A potted high-voltage module gives out up to 8.5 kV, and its lead must be removable for service. The output starts on a circuit board 1.6 mm thick, with a 3.8 mm hole. From the board's upper face, the plastic case wall begins at 1.0 mm and ends at 2.2 mm, with a 3.7 mm hole in line. Outside it, an M2 ring lug, 0.8 mm thick, is fastened by an M2 × 4 screw.

Below the board there is 6.2 mm of room, later filled with epoxy under vacuum. The resin must not escape through the case or get into the thread. Each module has one, so 3,000 a year.

The part is a soldered pillar that also plugs the case. Brass C360 turns and threads easily, and tin plating takes the solder.

The 3.6 mm body passes both holes. Its collar, 5 mm in diameter and 1 mm thick, fills the gap between board and case; glue on it seals the case hole before the pour. The top stands 0.1 mm proud of the case, so the lug clamps on metal and not on plastic.

The body is 6 mm long and ends 2.1 mm below the board, which leaves a length for the solder fillet. The M2 thread is blind, so no resin can rise into it. It is 3.9 mm deep, against 3.2 mm of screw below the lug, and 0.8 mm of metal remains under the drill point.

The model, in FreeCAD:

```python
"""Terminal. The module's output: soldered into its board; glue on its collar seals the case for the pour.

z = 0 is the pillar's top, 2.3 mm above the board's upper face.
"""

import FreeCAD as App
import Part
from FreeCAD import Vector

COLLAR_D = 5
COLLAR_L = 1
TERMINAL_D = 3.6
TERMINAL_L = 6
TERMINAL_NECK = 1.3


def turned(*points):
    """A solid of revolution about z from (radius, z) points."""
    corners = [Vector(x, 0, z) for x, z in points]
    profile = Part.Face(Part.makePolygon(corners + corners[:1]))
    return profile.revolve(Vector(0, 0, 0), Vector(0, 0, 1), 360)


tapped = True

r, collar, under = TERMINAL_D / 2, COLLAR_D / 2, -TERMINAL_NECK - COLLAR_L
terminal = turned((0, -TERMINAL_L), (r, -TERMINAL_L), (r, under), (collar, under), (collar, -TERMINAL_NECK), (r, -TERMINAL_NECK),
                  (r, -0.2), (r - 0.1, 0), (0, 0))
if tapped:  # M2, blind, so that no resin gets in
    terminal = terminal.cut(turned((0, 0), (1, 0), (1, -3.9), (0.8, -3.9), (0.8, -4.7), (0, -5.2)))

result = terminal
Part.show(result)
```
